A drone's wing spar steps down from a large tube to a small one. This part holds the small one centred in the large one and passes the outer wing's load between them.

Measured from the aircraft's centreline, the large tube has a bore of 25.2 mm and ends at 603. The small tube is 16 mm outside and begins at 510. They share one axis. Both are aluminium, and the joint is never taken apart.

At 4 g the outer wing bends the joint with 38 N m at 603 and pushes up with 127 N. The joint is closed inside the wing and stays dry. Weight this far out matters. Two per aircraft, so 120 a year.

The tubes overlap by 93 mm, and the bush uses all of it, because the longer the lever, the smaller the forces. Only the ends carry load, so I put a collar 14 mm long at each end and leave the middle as a thin sleeve. The collars' centres are 79 mm apart: 38 N m becomes 480 N on each, and the outer one also takes the 127 N. On 16 x 14 mm that is 2.7 MPa, easy for PA12.

The collars are 25.0 mm outside and the bore is 16.2, which leaves 0.1 mm all round for adhesive on both tubes. The sleeve between them is 18.4 mm across with a 1.1 mm wall. It keeps the collars at their distance and square while the adhesive sets.

Sintering makes the stepped shape without waste. The bore stands upright in the machine so that it comes out round.

The model, in build123d:

```python
"""Spar bush. Centres the outer spar in the main one.

z runs outward from the small tube's inner end, 510 from the aircraft's centreline.
"""

from build123d import *

BOND = 0.1  # adhesive line
PLY = 3
ROOT_Y = 110
SPAR_TUBE = (27, 0.9)
OUTER_TUBE = (16, 1)
RIB_Y = (ROOT_Y, 320, 530, 600, 720, 862, 1040, 1192)
OUTER_SPAR_Y = 510


def tube(size, length, lead_in=0):
    d, wall = size
    with BuildPart() as piece:
        with BuildSketch():
            Circle(d / 2)
            Circle(d / 2 - wall, mode=Mode.SUBTRACT)
        extrude(amount=length)
        if lead_in:
            chamfer(piece.edges().filter_by(GeomType.CIRCLE).group_by(SortBy.RADIUS)[-1], lead_in)
    return piece.part


length = RIB_Y[3] + PLY - OUTER_SPAR_Y
with BuildPart() as bush:
    add(tube((OUTER_TUBE[0] + 2.4, 1.1), length))
    for z in (0, length - 14):
        with BuildSketch(Plane.XY.offset(z)):
            Circle(SPAR_TUBE[0] / 2 - SPAR_TUBE[1] - BOND)
            Circle(OUTER_TUBE[0] / 2 + BOND, mode=Mode.SUBTRACT)
        extrude(amount=14)

result = bush.part
```
